Each drive wheel of our mowing robot sits on a stub axle that stands out from a folded leg. The leg's web is 6 mm thick and can't take the axle's moment alone. Design what stiffens it, on the outer face of the web between the flanges.

From the axle's centre, up the leg, in mm:
- the axle's 39.8 spigot passes through, and its 64 flange seats on your part;
- the web is flat to 73 either side, with bend reliefs at its lower corners from −46 to −40;
- a window for the gearbox starts at 278;
- two M12 leg bolts come from behind at (±48, 255), with no room for nuts;
- a 13 hexagon post stands on the web at (0, 250) and needs a socket over it.

The laden wheel puts 2.95 kN 174 mm outside the web. Mud and water; 120 a year.

The moment is 2.95 kN × 174 mm = 513 N m. Beside the axle's bore the web alone has about 100 mm of width, and 100 × 6² / 6 = 600 mm³ would see 855 MPa. With a 10 mm pad welded all round, the two act as 16 mm: 4,270 mm³ and 120 MPa. In plain S235 that leaves a factor of nearly two for the chain's pull, holes and kerbs.

The pad is a flat laser cutting, 140 × 318 mm. At 70 mm either side it nearly fills the flat web, so it leads the moment to the flanges. Its lower corners are cut at 45 degrees, which keeps the weld away from the bend reliefs. The top stops at 273, short of the gearbox window.

The 10 mm thickness also holds the thread for the two M12 bolts, so they need no nuts. A 24 mm hole round the post lets a socket down to the web. The 40 mm bore locates the axle.

The part in CadQuery (millimetres):

```python
"""Axle pad."""

import cadquery as cq

LEG_BOLTS = [(s * w, u) for w, u in ((48, 255), (58, 388)) for s in (-1, 1)]
GUARD_POST = 250
AXLE_SPIGOT = 40
AXLE_PAD_T = 10
AXLE_PAD = [(35, -45), (70, -10), (70, 273)]  # half its outline, whose seam keeps clear of the bend reliefs


def make_axle_pad():
    # welded all round, it leads the axle's moment to the leg's flanges and takes the lower two bolts
    return (
        cq.Workplane("XY")
        .polyline(AXLE_PAD + [(-w, u) for w, u in AXLE_PAD[::-1]])
        .close()
        .extrude(AXLE_PAD_T)
        .edges("|Z")
        .fillet(8)
        .faces(">Z")
        .workplane(origin=(0, 0, AXLE_PAD_T))
        .hole(AXLE_SPIGOT)
        .pushPoints(LEG_BOLTS[:2])
        .hole(12)
        .pushPoints([(0, GUARD_POST)])
        .hole(24)  # room for a socket on the guard post
    )


result = make_axle_pad()
```
